- Where it sits: the bottom outer corner of a toy robot's frame, joining a level rail to a column.
- From the corner's centre, the rail's seat opens 6.25 mm along x and the column's 6.25 mm along y.
- Both seats: 6.6 mm over eight points, 5.1 mm bore, sprung barbs 4.4 mm apart and 2.85 mm in. They let go at 11 to 18 N.
- Front and back, along z, it should accept other pieces' pegs at 6.25 mm from the centre: eight-pointed key 2 mm long on a 6.5 mm circle, 4.0 mm neck, 5.0 mm head, 6.1 mm long.
- A wheel lifts the column with up to 10 N; a second rail 75 mm higher shares this.
- Children take it apart and rebuild it, indoors.
- Needed: 40,000 a year.

Two seats at a right angle call for two pegs on adjacent faces of a 12.45 mm cube. I mould it in ABS and part it at half height. Both pegs then lie on the parting plane, and no slides are needed. Left whole, though, the slanting points of each key would undercut the mould by 0.06 mm a side: they would measure 4.60 mm across, and the key below them only 4.47 mm. So I trim these points to 4.45 mm across, measured along the parting plane. They still reach into the points of the seat.

The pegs are solid. In the column's peg the full 10 N pulls with 10 / 12.6 = 0.8 MPa at the 4.0 mm neck. At the root of the rail's peg, 6.2 mm from the column's axis, it bends the 5.5 mm core of the key with about 4 MPa. ABS bears both easily. Each peg's eight-pointed key stops the corner from turning.

The body is cored from behind to 1.1 mm sides and a 2.1 mm front. An 8.6 mm tube stands in the middle, tied to the sides by ribs, and forms the through joint. Two of its sprung arms catch a peg from the front and two one from behind.

CAD program (build123d, mm):

```python
"""Corner cube."""

import math
from copy import deepcopy
from functools import cache
from build123d import *

U = 12.5  # grid pitch
PLAY = 0.05  # between neighbours on the grid
H = (U - PLAY) / 2  # half the section of a rod
DRAFT = 0.6
EDGE = 0.25  # broken edges
SKIN, DECK = 1.1, 2.1  # side walls and front wall of a cored piece
STAR_TIP, STAR_ROOT, STAR_DEEP, LAND_CUT = 3.3, 2.8, 2.1, 0.4  # eight-pointed seat: a peg sits in it at steps of 45 degrees
KEY_PLAY, KEY_LONG = 0.05, 2.0
KEY_FLAT = 4.45  # across a key's slanting points, which would undercut the mould if left whole
PEG_LONG, NECK_D, HEAD_D, HEAD_AT, NOSE_LONG, NOSE_D = 6.1, 4.0, 5.0, 2.95, 0.6, 4.2
PIVOT_D = 5.66  # a pivot's peg has a round collar for a key: it fits every seat, and is tight between its lands
RAMP = 50  # degrees from the axis, of the head's back and of the barbs: a straight pull of 6 to 10 N opens a hole, and 11 to 18 N a socket
BORE_D, BARB_D, TUBE_D = 5.1, 4.4, 8.6
ARM_WIDE, ARM_TIP, ARM_THIN, CREST_AT = 1.6, 2.3, 1.15, 2.85  # the sprung arms of a hole thin towards their barbs, so they strain about 1%
SLOT_LONG, SLOT_WIDE = 9.0, 3.1  # the ears of a hole; below them two slits free each arm, and leave four posts that guide the head
RIB_FROM, RIB_THICK = 1.7, 1.1  # ties each post to a side wall
SOCKET_WIDE, SOCKET_LONG, MOUTH, SLIT = 8.4, 10.6, 1.2, 0.8  # end socket, its mouth wall and the line down it
BRIDGE_FOOT, BRIDGE_TOP = 1.0, 4.5  # behind the mouth a bridge closes the seat over the key
HOOD_AT, HOOD_HALF, HOOD_TOP, RAIL_HALF, RAIL_TOP = 4.1, 1.1, 5.2, 2.15, -2.0  # the head lies between a hood and two rails
TONGUE_IN, TONGUE_TOP, TONGUE_HIGH = 2.9, 0.8, 5.2  # the sprung sides of a socket
LINK_BEND = 45
FAN_R, FAN_HUB = 2.5 * U, 1.5 * U
CHEST_BEND, CHEST_LONG, CHEST_SHORT = 56, 1.1 * U, 0.3 * U  # a short bent link with a peg at each end
TAIL_LONG, TAIL_BAYS = 8, 4  # a triangular bracket: grid units, and the bays between its ribs
TAIL_PEGS, TAIL_SOCKET, CASTOR_LEVEL = (1.5, 2.5, 3.5), 6.5, 4.5  # grid levels
TAIL_FOOT = TAIL_PEGS[0] * U
LOW = Align.CENTER, Align.CENTER, Align.MIN
TOP = Align.CENTER, Align.CENTER, Align.MAX
FLIP = Rot(180, 0, 0)
BEHIND = Rot(0, 0, 90) * FLIP


def polar(radius, angle):
    return radius * math.cos(math.radians(angle)), radius * math.sin(math.radians(angle))


def turned(point, angle):
    c, s = polar(1, angle)
    return point[0] * c - point[1] * s, point[0] * s + point[1] * c


def star_points(play=0.0):
    return [polar((STAR_ROOT - LAND_CUT if k % 2 else STAR_TIP) - play, k * 22.5) for k in range(16)]


def star(play=0.0):
    """Eight points on a circle. The round lands between them bear a pivot."""
    with BuildSketch() as outline:
        Polygon(*star_points(play), align=None)
        Circle(STAR_ROOT - play)
    return outline.sketch


def drafted(outline, high, angle=DRAFT):
    """An outline on z = 0, drawn up with its walls leaning in."""
    with BuildPart() as body:
        with BuildSketch():
            Polygon(*outline, align=None)
        extrude(amount=high, dir=(0, 0, 1))
        draft(body.faces().filter_by(Axis.Z, reverse=True), Plane.XY, angle)
    return body.part


def bar(outline):
    """An outline made one grid unit high, drafted both ways from the parting, with its edges broken."""
    with BuildPart() as body:
        add(drafted(outline, H))
        mirror(about=Plane.XY)
        chamfer(body.edges().group_by(Axis.Z)[-1], EDGE)
    return body.part


def pocket(outline, up_to=H - DECK):
    """What a core takes out of a piece from behind."""
    return Pos(0, 0, -H) * drafted(outline, H + up_to)


def oblong(x0, x1, half):
    return [(x0, -half), (x1, -half), (x1, half), (x0, half)]


def behind_head(radius):
    return HEAD_AT + (radius - NECK_D / 2) / math.tan(math.radians(RAMP))


def barb(foot, tip=ARM_TIP):
    """Depth and radius of a barb that rises from the radius foot: lead-in, crest and ramp."""
    return [(tip, BORE_D / 2), (CREST_AT, BARB_D / 2), *[(behind_head(r) - 0.02, r) for r in (BARB_D / 2, foot)]]


@cache
def peg(pivot=False):
    """Along +x from a grid face: key, neck, head. A pivot has a round collar in place of the key."""
    head = [(KEY_LONG + 0.6, NECK_D / 2), (HEAD_AT, NECK_D / 2), (behind_head(HEAD_D / 2), HEAD_D / 2), (PEG_LONG - NOSE_LONG, HEAD_D / 2), (PEG_LONG, NOSE_D / 2), (PEG_LONG, 0)]
    root = [(-0.5, 0), (-0.5, PIVOT_D / 2), (KEY_LONG - 0.2, PIVOT_D / 2), (KEY_LONG, HEAD_D / 2 + 0.1)] if pivot else [(KEY_LONG, 0), (KEY_LONG, HEAD_D / 2)]
    with BuildPart() as part:
        with BuildSketch():
            Polygon(*(root + head)[::-1], align=None)
        revolve(axis=Axis.X)
        if not pivot:
            with BuildSketch(Plane.YZ.offset(-0.5)):
                Polygon(*star_points(KEY_PLAY), align=None)
                with GridLocations(KEY_FLAT + 2, 4, 2, 2):  # trims the four slanting points
                    Rectangle(2, 2, mode=Mode.SUBTRACT)
                Circle(STAR_ROOT - KEY_PLAY)
            extrude(amount=KEY_LONG + 0.5)
    return part.part


@cache
def tube():
    with BuildPart() as part:
        with Locations((0, 0, -H + 0.1)):
            Cone(TUBE_D / 2 - 0.03, TUBE_D / 2 + 0.08, U - DECK, align=LOW)
    return part.part


@cache
def ribbed_tube():
    with BuildPart() as part:
        add(tube())
        with Locations(*[Pos(0, 0, H - DECK + 0.1) * FLIP * Pos(s * (RIB_FROM + RIB_THICK / 2), t * (TUBE_D / 2 - 0.2)) for s in (1, -1) for t in (1, -1)]):
            add(drafted(oblong(-RIB_THICK / 2, RIB_THICK / 2, 1.3), U - DECK - 1))
    return part.part


@cache
def arm_strip():
    """Two arms are what the slits leave of a tube in this wedge: rooted at the back, free and thin at the front."""
    root, tip = DECK - H, U / 2 - ARM_TIP
    with BuildPart() as strip:
        for z, reach, half in ((root, TUBE_D / 2 - 0.1, ARM_WIDE / 2 + 0.25), (root + 0.5, TUBE_D / 2 - 0.11, ARM_WIDE / 2), (tip, BORE_D / 2 + ARM_THIN, ARM_WIDE / 2 - 0.08)):
            with BuildSketch(Plane.XY.offset(z)):
                Rectangle(2 * reach, 2 * half)
        loft(ruled=True)
    return strip.part


@cache
def barbs():
    with BuildPart() as pair:
        with BuildSketch(Plane.XZ):
            Polygon(*[(r, U / 2 - deep) for deep, r in [(ARM_TIP, BORE_D / 2 + 0.2), *barb(BORE_D / 2 + 0.2)]], align=None)
            mirror(about=Plane.YZ)
        extrude(amount=ARM_WIDE, both=True)
        add(arm_strip(), mode=Mode.INTERSECT)
    return pair.part


@cache
def slits():
    with BuildPart() as room:
        with Locations((0, 0, DECK - H)):
            add(drafted(oblong(-SLOT_LONG / 2, SLOT_LONG / 2, SLOT_WIDE / 2), U, -DRAFT))
        add(arm_strip(), mode=Mode.SUBTRACT)
    return room.part


@cache
def barb_way():
    """The way by which the front half of the mould reaches the rear barbs."""
    return Pos(0, 0, CREST_AT - U / 2) * drafted(oblong(-ARM_WIDE / 2 - 0.1, ARM_WIDE / 2 + 0.1, BORE_D / 2 + 0.05), U, -DRAFT)


@cache
def seat():
    """The room for a key at the back of a hole. Its lands have no draft."""
    with BuildPart() as room:
        with Locations((0, 0, -H - 0.5)):
            add(drafted(star_points(-0.02), STAR_DEEP + 0.5))
            Cylinder(STAR_ROOT, STAR_DEEP + 0.5, align=LOW)
    return room.part


@cache
def hole():
    """The room of a keyed hole along z. Two arms catch a peg from the front, and two across them a peg from behind."""
    with BuildPart() as room:
        lean = H * math.tan(math.radians(DRAFT))
        Cone(BORE_D / 2 + lean, BORE_D / 2 - lean, 2 * H)
        add(barb_way())
        add([seat(), FLIP * seat()])
        add([slits(), BEHIND * slits()])
        add([barbs(), BEHIND * barbs()], mode=Mode.SUBTRACT)
    return room.part


@cache
def socket_front():
    """What opens a socket to the front: its keyed mouth, and its window down to bridge, hood, tongues and rails."""
    wide, floor = SOCKET_WIDE / 2, -BORE_D / 2
    with BuildPart() as room:
        with Locations((0, 0, floor)):
            add(drafted(oblong(ARM_TIP, SOCKET_LONG, wide), U, -DRAFT))
            add(drafted(oblong(HOOD_AT, U, HOOD_HALF), HOOD_TOP - floor), mode=Mode.SUBTRACT)
        with Locations(*[(0, s * (RAIL_HALF + U / 2), TONGUE_TOP) for s in (1, -1)]):
            Box(3 * U, U, U, align=TOP, mode=Mode.SUBTRACT)
        with Locations((0, 0, BRIDGE_TOP)):
            add(drafted(oblong(MOUTH, ARM_TIP + 1, wide - 0.2), U / 2, -DRAFT))
        with BuildSketch(Plane.YZ.offset(-0.5)):
            add(star())
        extrude(amount=MOUTH + 0.5)
        add(drafted(oblong(-0.5, MOUTH, STAR_TIP), H + 1, -DRAFT))
    return room.part


@cache
def socket_rails():
    """Two rails that stand out from the far wall and cradle the head. The hood is moulded through the slit between them."""
    with BuildPart() as rails:
        with Locations(Pos(0, 0, RAIL_TOP) * FLIP):
            add(drafted(oblong(HOOD_AT, SOCKET_LONG + 0.3, RAIL_HALF), H + RAIL_TOP - 0.3))
        with Locations(Rot(0, 90, 0)):
            Cylinder(BORE_D / 2, 2 * U, mode=Mode.SUBTRACT)
        with Locations((0, 0, -BORE_D / 2 - 0.3)):
            add(drafted(oblong(HOOD_AT + 0.1, SOCKET_LONG + 0.3, HOOD_HALF), HOOD_TOP + BORE_D / 2 + 0.3))
        with BuildPart(mode=Mode.SUBTRACT):
            with BuildSketch(Plane.YZ):
                Circle(BORE_D / 2)
                Rectangle(2 * HOOD_HALF, U, align=(Align.CENTER, Align.MAX))
            extrude(amount=SOCKET_LONG)
            add(pocket(oblong(0, PEG_LONG + 0.2, H)), mode=Mode.INTERSECT)
        with Locations(Pos(0, 0, -BORE_D / 2 - SKIN) * FLIP):
            add(drafted(oblong(0, SOCKET_LONG, HOOD_HALF), H, -DRAFT), mode=Mode.SUBTRACT)
    return rails.part


@cache
def socket():
    """The room of an end socket. Two tongues stand out from its far wall, and their barbs catch the head."""
    far, outer, tip = SOCKET_LONG + 0.3, SOCKET_WIDE / 2 + 0.02, ARM_TIP + 0.2
    with BuildPart() as room:
        add(pocket(oblong(MOUTH - 0.1, SOCKET_LONG, H - SKIN)))
        with Locations((ARM_TIP, 0, BRIDGE_FOOT)):
            Box(ARM_TIP, U, H, align=(Align.MAX, Align.CENTER, Align.MIN), mode=Mode.SUBTRACT)
        with BuildSketch(Plane.YZ):
            add(star())
        extrude(amount=ARM_TIP)
        add(socket_front())
        with Locations(Pos(0, 0, TONGUE_TOP) * FLIP):
            add([drafted([(x, s * y) for x, y in [*barb(TONGUE_IN, tip), (far, TONGUE_IN), (far, outer), (tip, outer)][::s]], TONGUE_HIGH) for s in (1, -1)], mode=Mode.SUBTRACT)
        add(socket_rails(), mode=Mode.SUBTRACT)
        with Locations((0, 0, -2)):
            Box(0.5, SLIT, H, align=TOP)
    return room.part


def snap_piece(outline, pockets=(), holes=(), sockets=(), pegs=(), pivots=()):
    """Any piece of the system: a bar, cored from behind, with its holes, end sockets and pegs."""
    with BuildPart() as part:
        add(bar(outline))
        for room in pockets:
            add(pocket(room), mode=Mode.SUBTRACT)
        for feature, spots, mode in ((ribbed_tube(), holes, Mode.ADD), (hole(), holes, Mode.SUBTRACT),
                                     (socket(), sockets, Mode.SUBTRACT), (peg(), pegs, Mode.ADD), (peg(True), pivots, Mode.ADD)):
            if spots:
                add([place * deepcopy(feature) for place in spots], mode=mode)
    return part.part


def on_face(angle, out, about=(0, 0)):
    """A place that looks along angle, so far out from about."""
    return Pos(*about) * Rot(0, 0, angle) * Pos(out, 0)


def rod_plan(units, socket_end=True):
    cells = range(socket_end, units)
    inner = H - SKIN
    return dict(outline=oblong(PLAY / 2, units * U - PLAY / 2, H),
                pockets=[oblong((k + 0.5) * U - inner - (0.8 if socket_end and k == 1 else 0), (k + 0.5) * U + inner + (0.9 if k < units - 1 else 0), inner) for k in cells],
                holes=[Pos((k + 0.5) * U, 0) for k in cells],
                sockets=[Pos()] if socket_end else [],
                pegs=[Pos(units * U, 0)] + ([] if socket_end else [Rot(0, 0, 180)]))


def cube_plan(pegs, pivots=()):
    return dict(outline=oblong(-H, H, H), pockets=[oblong(SKIN - H, H - SKIN, H - SKIN)], holes=[Rot(0, 0, 90)],
                pegs=[on_face(a, U / 2) for a in pegs], pivots=[on_face(a, U / 2) for a in pivots])


def knee(long, short, bend, half):
    """Outline of a bent bar whose knee is at the origin."""
    mitre = half * math.tan(math.radians(bend / 2))
    return [(-long, -half), (mitre, -half), turned((short, -half), bend), turned((short, half), bend), (-mitre, half), (-long, half)]


def link_plan(pivot=False):
    inner, end = H - SKIN - 0.1, [on_face(LINK_BEND, U / 2)]
    wedge = [(0, -inner), *knee(0, H - 1.2, LINK_BEND, inner)[1:3], ((H - 1.2) * math.sqrt(2) - inner, inner), (0, inner)]
    return dict(outline=knee(U - PLAY / 2, H, LINK_BEND, H), pockets=[wedge], sockets=[Pos(-U, 0)], pegs=[] if pivot else end, pivots=end if pivot else [])


def chest_link_plan():
    inner = H - SKIN - 0.2
    return dict(outline=knee(CHEST_LONG - PLAY / 2, CHEST_SHORT - PLAY / 2, CHEST_BEND, H),
                pockets=[[(1.2 - CHEST_LONG, -inner), *knee(0, CHEST_SHORT - 1.2, CHEST_BEND, inner)[1:3], (-3, inner), (1.2 - CHEST_LONG, inner)]],
                pegs=[on_face(180, CHEST_LONG), on_face(CHEST_BEND, CHEST_SHORT)])


def fan_plan(arms):
    """Arms at these angles round a hub that has a hole in the middle and one towards each square arm."""
    tip, inner, hub = FAN_R - PLAY / 2, H - SKIN, FAN_HUB - 0.7
    rim = [turned(p, a) for a in arms for p in ((FAN_HUB, -H), (tip, -H), (tip, H), (FAN_HUB, H))][1:-1]
    room = [turned(p, a) for a in arms for p in ((hub, -inner), (hub, inner))]
    if arms[0] == 0:
        rim, room = [(-H, -H), *rim], [(-inner, -inner), *room]
    return dict(outline=rim, pockets=[room], holes=[Pos()] + [on_face(a, U) for a in arms if a % 90 == 0],
                sockets=[on_face(a, FAN_R) * Rot(0, 0, 180) for a in arms])


def tail_plan():
    """A ribbed triangular web, with three pegs and a socket along its edge at x = 0, and a socket at its tip."""
    end, neck, tip, inner = TAIL_LONG * U, (TAIL_LONG - 1) * U, CASTOR_LEVEL * U, H - SKIN - 0.1

    def edge(x, s, half):
        root = TAIL_SOCKET * U if s > 0 else TAIL_FOOT
        return x, root + (tip - root) * (x - U) / (neck - U) + s * half

    rooms = [[(x, y + (TAIL_PEGS[0] + k) * U) for x, y in oblong(SKIN + 0.3, U - SKIN, H - SKIN / 2 - 0.5)] for k in range(round(TAIL_SOCKET - TAIL_PEGS[0]))]
    for k in range(TAIL_BAYS):
        x0, x1 = (U + (k + n) * (neck - U) / TAIL_BAYS + s * SKIN / 2 for n, s in ((0, 1), (1, -1)))
        rooms.append([edge(x0, -1, inner), edge(x1, -1, inner), edge(x1, 1, inner), edge(x0, 1, inner)])
    side = {s: [(PLAY / 2, edge(U, s, H)[1]), edge(U, s, H), edge(neck, s, H), (end - PLAY / 2, tip + s * H)] for s in (1, -1)}
    return dict(outline=side[-1] + side[1][::-1], pockets=rooms, pegs=[on_face(180, 0, (0, level * U)) for level in TAIL_PEGS],
                sockets=[Pos(0, TAIL_SOCKET * U), on_face(180, 0, (end, tip))])


PLANS = {"tail": tail_plan(), "rod_1": rod_plan(1), "rod_2": rod_plan(2), "rod_3": rod_plan(3), "rod_4": rod_plan(4), "rod_8": rod_plan(8),
         "post": rod_plan(5, False),
         "cube": cube_plan([0, 180]), "corner_cube": cube_plan([0, 90]), "tee_cube": cube_plan([0, 90, 180]), "cross_cube": cube_plan([0, 90, 180, 270]),
         "pivot_cube": cube_plan([180], [0]) | {"pockets": [[(SKIN - H, SKIN - H), (2.6, SKIN - H), (H - SKIN, -2), (H - SKIN, 2), (2.6, H - SKIN), (SKIN - H, H - SKIN)]]},
         "pivot_cross": cube_plan([90, 270], [0, 180]), "lug_cube": cube_plan([0, 90, 180]),
         "link": link_plan(), "pivot_link": link_plan(True), "chest_link": chest_link_plan(),
         "fan": fan_plan([-90, -45, 0, 45, 90]), "quarter_fan": fan_plan([0, 45, 90])}

result = snap_piece(**PLANS['corner_cube'])
```
